A tool flange has a wiring pocket in its top that must be closed against short immersion, yet open easily for service. With x and y from the flange's centre, the recess for the closing part is 3.15 mm deep. It is 46.8 mm wide in x along the middle and 64.2 mm wide at both ends, where |y| runs from 21.4 to 32.6 mm. The ends have corner radii of 5.1 mm, and the flange's corners where the middle meets them are rounded to 3.4 mm. Four round bosses of 10 mm stand up through it to the tool face, 9.5 mm from the centre on the x and y axes, and water must not get past them. M3 threads are at x = ±27, y = ±26.5. A foam gasket, 46.2 x 64.6 mm outside and 3 mm wide, presses up from below round the pocket. The tool bolts flat on to the flange and must never rest on this part. We need 1,200 a year.

The part is flat, so its outline and holes are laser-cut from 3 mm 5052 sheet, which anodises and resists the wet. At 3 mm it lies 0.15 mm below the tool face, and the tool seats on the flange alone. The outline has 0.3 mm of play all round.

The bosses are the difficult leaks. Each hole is milled to 10.2 mm, with an inner groove 11.6 mm across and 1.3 mm wide in the middle of the thickness. An O-ring of 10 x 1 mm has 0.8 mm of room there, so it is squeezed by a fifth. It comes off with the lid and needs no clamping force. The grooves leave 0.85 mm of metal above and below, and 1.8 mm between neighbours.

Four countersunk M3 screws finish below the tool face. They sit in the wide ends, outside the gasket, so they need no seals of their own. Each head keeps 1.4 mm of metal to the side edge.

The lid must also open easily. With its screws out it still lies below the tool face, held by four O-rings, with 0.3 mm round it and nothing to grip. So two diagonally opposite screw holes are tapped M4 below their countersinks. Their 3.4 mm bore suits that thread and still passes the M3 screws, and two long M4 screws, turned in lightly by hand, serve as handles to draw the lid. The thread is 1.34 mm long, nearly two turns, which is enough for a pull by hand. Turned in further, the screws would press on the flange's M3 threads below.

CAD program (OpenSCAD, mm):

```openscad
// Lid.

$fn = 96;

BOLT_R = 9.5;
LID_L = 46.2;
LID_W = 64.6;
LID_T = 3;
EAR_L = 63.6;
EAR_W = 10.6;
EAR_R = 4.8;
LID_FILLET = 3.7;
LID_SCREW_X = 27;
LID_SCREW_Y = 26.5;
BOSS_D = 10;
BOSS_PLAY = 0.2;
BOSS_GROOVE_D = 11.6;  // in each of the lid's holes an O-ring is squeezed by a fifth on its boss
BOSS_GROOVE_W = 1.3;
CORNERS = [[-1, -1], [1, -1], [1, 1], [-1, 1]];
CLEAR = 3.4;  // M3
SUNK_HEAD = 6.72;  // ISO 10642 M3
PULL_THREAD = 4;  // M4, drawn at its major diameter, in two of the screw holes: long screws in them draw the lid
eps = 0.01;

function polar(r, angle) = [r * cos(angle), r * sin(angle)];

BOSSES = [for (a = [0, 90, 180, 270]) polar(BOLT_R, a)];
LID_SCREWS = [for (c = CORNERS) [c.x * LID_SCREW_X, c.y * LID_SCREW_Y]];

module lid_outline() {
    // rounds the inner corners between the ears and the body
    offset(r = -LID_FILLET) offset(delta = LID_FILLET) {
        for (y = [-1, 1])
            translate([0, y * (LID_W - EAR_W) / 2])
                offset(r = EAR_R)
                    square([EAR_L - 2 * EAR_R, EAR_W - 2 * EAR_R], center = true);
        square([LID_L, LID_W - EAR_W], center = true);
    }
}

module lid_blank(hole = BOSS_D + BOSS_PLAY) {
    difference() {
        lid_outline();
        for (p = BOSSES)
            translate(p) circle(d = hole);
    }
}

module countersunk_hole() {
    sink = (SUNK_HEAD - CLEAR) / 2;  // 90 degree head
    translate([0, 0, -eps])
        cylinder(d = CLEAR, h = LID_T + 2 * eps);
    translate([0, 0, LID_T - sink])
        cylinder(d1 = CLEAR, d2 = SUNK_HEAD + 2 * eps, h = sink + eps);
}

module lid() {
    difference() {
        linear_extrude(LID_T) lid_blank();
        for (p = BOSSES)
            translate([p.x, p.y, LID_T / 2])
                cylinder(d = BOSS_GROOVE_D, h = BOSS_GROOVE_W, center = true);
        for (p = LID_SCREWS)
            translate(p) countersunk_hole();
        for (i = [0, 2])  // diagonally opposite
            translate([LID_SCREWS[i].x, LID_SCREWS[i].y, -eps])
                cylinder(d = PULL_THREAD, h = LID_T + 2 * eps);
    }
}

lid();
```
